- Lets water out to a pressure washer's hose and traps the hose pressure when the gun shuts.
- Datum: the edge where an 8 mm throat opens into a 90 degree conical seat of forged brass; distances run downstream.
- The seat opens to 12.5 mm, then into a 19 mm chamber.
- Guide: a 13 mm bore from 10.5 mm, ending in a step at 24 mm that must stop the valve after 3 mm of lift.
- Spring: 10.5 mm outside, 20.5 mm long when shut, reaching to 41.5 mm.
- Seal: one O-ring, 7.5 x 1.5.
- Flow 21 L/min; back pressure up to 230 bar with nothing on the pump side.
- Filtered water. 200 a year.

A soft ring alone would be crushed by 230 bar, so metal takes the load. The nose is a 45 degree cone from 6 to 9 mm, which lands on the throat's edge, and the O-ring sits just behind it on the same seat.

The closing force is about 23 × 86.6 = 2.0 kN on a land of only 13 mm², near 150 MPa. The brass will bed in a little. After 0.2 mm the 11.6 mm head behind the ring lands too, which limits it; this needs an endurance test.

The valve is turned from brass bar, 22 mm long. Its tail is 12.7 mm in the 13 mm guide, loose enough for the cone to centre itself. The tail ends 3 mm short of the step and carries the spring.

Water passes round a 10 mm neck, through a 6 mm cross hole open on both sides, and out along an 8 mm bore. The two openings give 57 mm², against 50 in the throat.

The part in CadQuery (millimetres):

```python
"""Check valve. Its O-ring seals on the seat's cone, and the metal ahead of the ring bears the load. It is loose enough in its guide to centre itself.

z runs downstream from the tip of the nose, which stands 1 mm upstream of the throat's edge when the valve is shut."""

import cadquery as cq

CORD = 1.5
CHECK_BORE = 8
CHECK_D = 13
CHECK_L = 22
CHECK_RING = 7.5
CHECK_RING_Z = 1.5


def turned(*outline):
    """Revolves an outline of (diameter, z) about z."""
    points = [(d / 2, z) for d, z in outline]
    return cq.Workplane("XZ").polyline(points).close().revolve(360, (0, 0, 0), (0, 1, 0))


CHECK_FLOOR = 4.5

d, shoulder = CHECK_D - 0.3, CHECK_RING_Z + CORD
valve = turned((0, 0), (CHECK_BORE - 2, 0), (CHECK_BORE + 1, CHECK_RING_Z), (CHECK_RING, CHECK_RING_Z), (CHECK_RING, shoulder), (11.6, shoulder), (11.6, CHECK_FLOOR), (10, CHECK_FLOOR),
               (10, 13), (d, 13), (d, CHECK_L), (CHECK_BORE, CHECK_L), (CHECK_BORE, CHECK_FLOOR), (0, CHECK_FLOOR))

side_ports = cq.Workplane("YZ", origin=(0, 0, 8)).circle(6 / 2).extrude(CHECK_D / 2, both=True)

result = valve.cut(side_ports)
```
